Yearly need: 50,000. The job is a pivot that joins a swinging release lever to a zinc housing.

Measure from the housing boss's front face. The housing's bore is 6.0 mm and runs from 0 to 18.4. The lever's hub has a 6.0 mm bore from 24.5 to 29.0. Between them a slide moves past the pin in a slot 6.2 wide. The pin should turn with the lever and run in the housing.

It goes in from behind, hub first, and a DIN 6799 size 4 clip holds it in front of the boss. A plastic link passes 31.1 mm behind the datum.

When the handle is pulled hard against its stop, the lever puts 570 N across the pin and bends it with 2.9 N m at the hub's front face. The joint is greased, but sees salt water.

Bending settles the material. At 5.9 mm diameter, 2,900 N mm gives 32 x 2,900 / (π x 5.9³) = 144 MPa, which plain cold-heading steel (C10C) carries easily. The pin is headed from wire in two blows, and only the clip's groove is turned. Zinc plating protects it from the salt.

The 5.9 mm run has 0.1 mm of clearance in the housing. At the hub it steps up to a knurled seat of 6.08 mm, which presses into the 6.0 mm bore and makes pin and lever turn together.

The head is 8.6 across and 1.5 thick. It bears on the hub's rear face and stays 0.6 mm clear of the link. At the other end the groove is 4 mm in diameter and 0.75 wide, set 0.1 in front of the boss for end play. A 1.2 mm chamfer on the tip finds the bores.

The model, in FreeCAD:

```python
"""Pivot pin, along Y. The housing boss's front face, the brief's datum, is at Y = 20.5, and Y grows toward the pin's head."""

import FreeCAD as App
import Part
from FreeCAD import Vector

PLAY = 0.1
BOSS_FRONT = 20.5
LEVER = 45
HUB_END = 49.5
PIN_TIP, PIN_RUN, PIN_CHAMFER = 16.5, 5.9, 1.2
PIN_SEAT, PIN_HEAD_D, PIN_HEAD_T = 6.08, 8.6, 1.5  # knurled seat and head
GROOVE_D = 4
GROOVE_W = 0.75


run, seat, head, groove, top = PIN_RUN / 2, PIN_SEAT / 2, PIN_HEAD_D / 2, BOSS_FRONT - PLAY, HUB_END + PIN_HEAD_T
profile = Part.makePolygon([Vector(x, y, 0) for x, y in [
    (0, PIN_TIP), (run - PIN_CHAMFER, PIN_TIP), (run, PIN_TIP + PIN_CHAMFER),
    (run, groove - GROOVE_W), (GROOVE_D / 2, groove - GROOVE_W), (GROOVE_D / 2, groove), (run, groove),
    (run, LEVER), (seat, LEVER + 0.3), (seat, HUB_END),
    (head, HUB_END), (head, top - 0.4), (head - 0.4, top), (0, top),
    (0, PIN_TIP),
]])
pin = Part.Face(profile).revolve(Vector(0, 0, 0), Vector(0, 1, 0), 360)

result = pin
Part.show(result)
```
